- Last piece of a palletizing arm, turning with the gripper.
- Datum: the last joint's face, axis pointing down.
- Above: a 90 mm spigot enters 17 mm, clocked by a 5 mm dowel at radius 38. Ten M5 countersunk screws enter from the side, leaning 15°. A 1.5 mm rubber band covers them, flush with the 124 mm joint.
- Below: tool face to ISO 9409-1-63-4-M6, with a 40 mm pilot bore, four M6 threads on a 63 mm circle and a 6 mm dowel hole.
- The tool face should lie within 65 mm of the joint, to keep the load's lever short.
- Load: the arm can apply up to 422 N m in bending and 352 N m about the axis.
- 150 a year; dealers change grippers on it.

Both faces are round and share one axis, so this is lathe work. It is turned from thick-walled 6061-T6 tube, then drilled, tapped and painted.

The total length is 54 mm. The socket takes the first 17 mm. The M6 threads at the other end are 12 mm deep, and their drilled holes still end well short of the cavity behind them. The outside steps and tapers from 124 mm down to an 80 mm tool face.

The 40 mm pilot runs 23 mm deep, then opens as a cone toward the socket. The ring at the tool end, 80 mm outside and 40 inside, has a section modulus of about 45,000 mm³ after its holes. Under 422 N m it sees 9 MPa.

The socket's leaning screws pull the flange onto the joint's spigot, so no bolt flange is needed outside the 124 mm diameter. A groove takes the band that hides them.

The part in build123d (millimetres):

```python
"""Tool flange. z = 0 is the joint's face, as in the brief, but z points up here: the tool face lies at z = -54."""

import math
from collections import namedtuple
from dataclasses import dataclass
from build123d import *

PITCH = {3: 0.5, 4: 0.7, 5: 0.8, 6: 1, 8: 1.25, 10: 1.5, 12: 1.75, 14: 2, 16: 2, 22: 1.5}
CLEARANCE = {3: 3.4, 4: 4.5, 5: 5.5, 6: 6.6, 8: 9, 10: 11, 12: 13.5, 14: 15.5, 16: 17.5}
SUNK_HEAD = 2.24  # ISO 10642, times the thread
JOINT_GAP = 1
BAND = 1.5
FLANGE_RIM = 14
DOWEL = 5
SCREW_LEAN, SCREW_EDGE, SCREW_GRIP = 15, 7.5, 1.8  # at the joint faces: degrees toward the mouth, from the band's far edge, threads' diameters in the spigot
RIM = 16
SKIRT = 14
GEAR_PILOT = 2
SHIM = 0.2
NIP = 0.03
ROTOR_BEARING = 7
COLLAR = 8
CARRIER = 7
READER_PILLAR = 8
ENCODER_HUB = 6
BOARD_GAP = 3
TERMINALS = {4: (7, 6.5), 5: (10, 8.5)}
TOOL_LENGTH, TOOL_CIRCLE, TOOL_PILOT, TOOL_BORE_LENGTH, TOOL_FACE = 54, 63, 40, 23, 80  # ISO 9409-1-63-4-M6
Gear = namedtuple("Gear", "size outside reach width pilot cup boss boss_thick bore")  # a cup-type strain wave component set; reach: from its boss to its circular spline


@dataclass(frozen=True)
class Joint:
    """One size of joint. z runs along its axis from the nose to the cover; the side boss points along x."""
    name: str
    barrel: float  # radii of the barrel and of the nose and boss
    neck: float
    boss_z: float
    boss_out: float
    rear: float  # from the boss's axis to the top of the cover
    step: float  # where the nose swells to the barrel
    ramp: float
    ribs: int
    socket: float  # radius and depth of the joint face
    depth: float
    face_screws: tuple  # count, thread, length
    bearing: tuple  # bore, outside and width of the crossed roller bearing
    bearing_z: float
    seal: tuple  # bore, outside, width; the bearing's shoulders have the same diameters
    disc: float
    gear: Gear
    case_bolts: tuple  # thread, circle's radius, lengths into the housing and into the can
    output_bolts: tuple  # thread, circle's radius, length
    can_flange: float
    ledge: float
    can: float
    can_screw: int  # thread of the carrier's screws in the can's wall
    stator: tuple  # radius, length, and how far its windings stand beyond the stack
    rotor: float  # radius
    recess: tuple  # depths for the windings, in the can's floor and in the carrier
    key: tuple  # diameter and length of the stator's pin
    leads: float  # radius at which the motor's leads come out
    journal: float  # diameters of the rotor bearings
    seat: float
    nose: tuple  # diameters of the shaft in the wave generator and of its circlip's groove, the circlip's thickness
    tube: tuple  # outside, bore, outside and width of its bearing
    brake: tuple  # radius, length, screws' circle's radius
    small: int  # thread of the brake's screws
    terminal: int  # thread
    phase: float  # mm2
    fets: tuple  # a transistor's room along and across the board's ring, and how many lie in parallel

    top = property(lambda j: j.boss_z + j.rear)
    seam = property(lambda j: j.top - j.ramp - SKIRT)
    offset = property(lambda j: j.boss_out + JOINT_GAP + j.boss_z)
    reducer = property(lambda j: j.gear.outside / 2)
    shoulder_z = property(lambda j: j.bearing_z - SHIM + NIP)
    disc_z = property(lambda j: j.bearing_z + j.bearing[2])
    gear_z = property(lambda j: j.disc_z + j.disc)
    spline_z = property(lambda j: (j.gear_z + j.gear.reach, j.gear_z + j.gear.reach + j.gear.width))
    generator_z = property(lambda j: (j.spline_z[0], j.spline_z[1] - GEAR_PILOT - 1.5))
    ledge_z = property(lambda j: j.spline_z[1] + j.can_flange)
    floor_z = property(lambda j: j.spline_z[1] + ROTOR_BEARING)
    collar_z = property(lambda j: j.floor_z + COLLAR)
    stator_z = property(lambda j: j.floor_z - j.recess[0] + 1)
    stator_end = property(lambda j: j.stator_z + j.stator[1])
    stack_z = property(lambda j: (j.stator_z + j.stator[2], j.stator_end - j.stator[2]))
    carrier_z = property(lambda j: j.stator_end + 1 - j.recess[1])
    brake_z = property(lambda j: j.carrier_z + CARRIER)
    reader_z = property(lambda j: j.brake_z + j.brake[1] + READER_PILLAR)
    shaft_z = property(lambda j: (j.spline_z[0] - 4, j.reader_z - 1))
    tube_z = property(lambda j: (j.bearing_z - 3, j.reader_z + ENCODER_HUB))
    board = property(lambda j: (j.brake[0] + 1, j.barrel - RIM - 1.5))
    board_z = property(lambda j: j.brake_z + BOARD_GAP)
    terminal_r = property(lambda j: j.board[1] - TERMINALS[j.terminal][0] / 2 - 2)
    window_z = property(lambda j: (j.ledge_z + 8, j.ledge_z + j.ledge + 25))


SMALL = Joint("Small", barrel=70, neck=62, boss_z=65, boss_out=100, rear=98, step=30, ramp=9, ribs=5, socket=45, depth=17, face_screws=(10, 5, 20),
              bearing=(60, 90, 13), bearing_z=10.5, seal=(68, 82, 6), disc=4.5, gear=Gear(32, 110, 28, 14, 90, 81, 52, 3.2, 26), case_bolts=(5, 50, 80, 70), output_bolts=(8, 20, 20),
              can_flange=7, ledge=12, can=46, can_screw=3, stator=(39, 34, 7), rotor=27, recess=(0, 0), key=(5, 10), leads=33,
              journal=30, seat=42, nose=(26, 24.9, 1.2), tube=(15, 12.5, 24, 5), brake=(30, 15, 26.5), small=3, terminal=4, phase=2.5, fets=(7.5, 5.8, 1))
Z = Vector(0, 0, 1)


def polar(r, angle, z=0.0):
    return Vector(r * math.cos(math.radians(angle)), r * math.sin(math.radians(angle)), z)


def circle_of(count, r, z=0.0, start=0.0):
    return [polar(r, start + 360 * k / count, z) for k in range(count)]


def frame(origin, z=Z, x=None):
    return Plane(origin=origin, z_dir=z, x_dir=x).location


def outline(points, plane=Plane.XY):
    """A sketch through (u, v); a third number rounds that corner, or chamfers it if negative."""
    stops = []
    for before, (u, v, *size), after in zip(points[-1:] + points[:-1], points, points[1:] + points[:1]):
        here = Vector(u, v)
        if not size or not size[0]:
            stops.append([here])
            continue
        a, b = ((Vector(*p[:2]) - here).normalized() for p in (before, after))
        half = math.radians(a.get_angle(b)) / 2
        back = -size[0] if size[0] < 0 else size[0] / math.tan(half)
        middle = [] if size[0] < 0 else [here + (a + b).normalized() * size[0] * (1 / math.sin(half) - 1)]
        stops.append([here + a * back, *middle, here + b * back])
    edges = []
    for stop, following in zip(stops, stops[1:] + stops[:1]):
        if len(stop) > 1:
            edges.append(Edge.make_three_point_arc(*stop) if len(stop) == 3 else Edge.make_line(*stop))
        if (following[0] - stop[-1]).length > 1e-6:
            edges.append(Edge.make_line(stop[-1], following[0]))
    face = Face(Wire(edges))
    return Sketch([plane * (face if face.normal_at().Z > 0 else -face)])


def turn(points, mode=Mode.ADD):
    revolve(outline(points, Plane.XZ), Axis.Z, mode=mode)


Hole = namedtuple("Hole", "at along d depth tap thread pitch sink kind", defaults=(0, 0, 0, 0, "drill"))


def plain(places, along, d, depth, **words):
    return [Hole(Vector(p), Vector(along), d, depth, **words) for p in places]


def tapped(places, along, size, thread, pitch=None):
    pitch = pitch or PITCH[size]
    return plain(places, along, round(size - pitch + 0.001, 1), thread + 2 * pitch, tap=size, thread=thread, pitch=pitch)


def reamed(places, along, d, depth):
    return plain(places, along, d, depth, kind="ream")


def drill(p, holes):
    """Drills, taps and reams. The piece keeps its list of holes and its shape before them."""
    blank, cutters = p.part, []
    for h in holes:
        point = 0 if h.kind == "flat" else h.d / 2 / math.tan(math.radians(59))
        mouth = [(h.sink / 2 + 0.2, -0.2), (h.d / 2, (h.sink - h.d) / 2)] if h.sink else [(h.tap / 2, -0.2), (h.tap / 2, h.thread), (h.d / 2, h.thread)] if h.tap else [(h.d / 2, -0.2)]
        section = outline([(0, -0.2), *mouth, (h.d / 2, h.depth), (0, h.depth + point)], Plane.XZ).face()
        cutters.append(frame(h.at, h.along) * Rot(0, 0, 30) * Solid.revolve(section, 360, Axis.Z))
    add(cutters, mode=Mode.SUBTRACT)
    p.part.blank, p.part.holes = blank, holes


def face_axes(j, r, z=0):
    """Where the screws cross that radius, and their directions."""
    count, lean = j.face_screws[0], math.radians(SCREW_LEAN)
    height = z + SCREW_EDGE - j.depth + (j.neck - BAND - r) * math.tan(lean)
    return [(polar(r, a, height), polar(-math.cos(lean), a, math.sin(lean))) for a in (360 * (k + 0.5) / count for k in range(count))]


def socket_screws(j):
    _, size, length = j.face_screws
    sink, shank = math.ceil(SUNK_HEAD * size) - 2, length - SCREW_GRIP * size
    return [Hole(at - along * (shank + (sink - SUNK_HEAD * size) / 2), along, CLEARANCE[size], shank + 2, sink=sink) for at, along in face_axes(j, j.socket)]


def dowel_at(j, z):
    return Vector(j.socket - FLANGE_RIM / 2, 0, z)


def socket_holes(j):
    screws = socket_screws(j)
    wells = [Hole(at - along * 2, along, h.sink + 2, (h.at - at).length + 1.5, kind="well") for h, (at, along) in zip(screws, face_axes(j, j.neck - BAND))]
    return wells + screws + reamed([dowel_at(j, -j.depth)], -Z, DOWEL + 0.02, 7.5)


def socket_profile(j):
    """From the ledge's bore over the socket to the end of the band's seat."""
    return [(j.socket - FLANGE_RIM + 1, -j.depth, -0.5), (j.socket, -j.depth), (j.socket, 0, -0.8), (j.neck - BAND, 0, -0.3), (j.neck - BAND, -j.depth), (j.neck, -j.depth, -0.3)]


j, face = SMALL, -TOOL_LENGTH
with BuildPart() as p:
    turn([*socket_profile(j), (j.neck, -24, -1.5), (58, -24), (58, -32, -2), (52, -32), (49, -41, -1), (44, -41), (TOOL_FACE / 2, face, -1), (TOOL_PILOT / 2, face, -0.5), (TOOL_PILOT / 2, face + TOOL_BORE_LENGTH), (j.socket - FLANGE_RIM + 1, -24)])
    drill(p, socket_holes(j) + tapped(circle_of(4, TOOL_CIRCLE / 2, face, 45), Z, 6, 12) + reamed([polar(TOOL_CIRCLE / 2, 0, face)], Z, 6.02, 8))

result = p.part
```
